Water must not enter a wall-powered medical device (IP34) round its mains inlet. The inlet's nose, 30 x 22 mm and 3.8 mm long, passes through a 30.4 x 22.4 mm opening in a 2.5 mm plastic wall. Behind the wall, the supply's flat face is 60 mm wide and reaches at least 19 mm above and below the nose's centre. Two 2.9 mm screws, 20 mm to the left and right of that centre, draw the face toward the wall and leave a gap of about 1.3 mm to be sealed. The seal goes on before the supply is fitted, and 30,000 are used a year.

Two small screws can't pull hard, so the seal must be soft: a flat ring of closed-cell silicone sponge, 1.6 mm thick. In the 1.3 mm gap it is squeezed by 0.3 mm, or 19%. A medium grade takes less than 0.1 MPa for that, so at most about 90 N over the ring's 920 mm². Solid silicone of 40 Shore A (about 1.5 MPa) would take 260 N even if its faces could slide, and over 1,000 N with them gripped, which is too much for two such screws in plastic. Nothing hard stops the sponge's squeeze, so the screws are turned only until the nose is flush with the wall's outside: 3.8 - 2.5 = 1.3 mm. Sponge sheet this thin can vary by 0.4 mm, and at 1.2 mm it would not even fill that gap. So only sheet gauged at 1.5 to 1.8 mm is used, which is squeezed by 0.2 to 0.5 mm, or 13 to 28%.

Its window of 30.2 x 22.2 mm slips over the nose with 0.1 mm of play on each side, which also centres it during assembly. The outline is 52 x 31 mm with 3 mm corners. That leaves a 4.4 mm band above and below the window, and takes in both screws. Their 3.2 mm holes keep 3.3 mm of rubber toward the window and 4.4 mm toward the rim, so the screw holes are sealed as well.

One thickness and plain holes allow it to be cut from sheet with a steel-rule die.

The part in CadQuery (millimetres):

```python
"""Inlet gasket."""

import cadquery as cq

INLET_SCREWS = 40
GASKET_T = 1.6
INLET_GASKET = [(52, 31, 3), (30.2, 22.2, 2)]
CLEAR = 3.2


def centred(width, height, r):
    return (
        cq.Workplane("XY")
        .rect(width, height)
        .extrude(GASKET_T)
        .edges("|Z")
        .fillet(r)
    )


holes = [(s * INLET_SCREWS / 2, 0) for s in (-1, 1)]
window = centred(*INLET_GASKET[1])

result = (
    centred(*INLET_GASKET[0])
    .cut(window)
    .faces(">Z")
    .workplane(origin=(0, 0, GASKET_T))
    .pushPoints(holes)
    .hole(CLEAR)
)
```
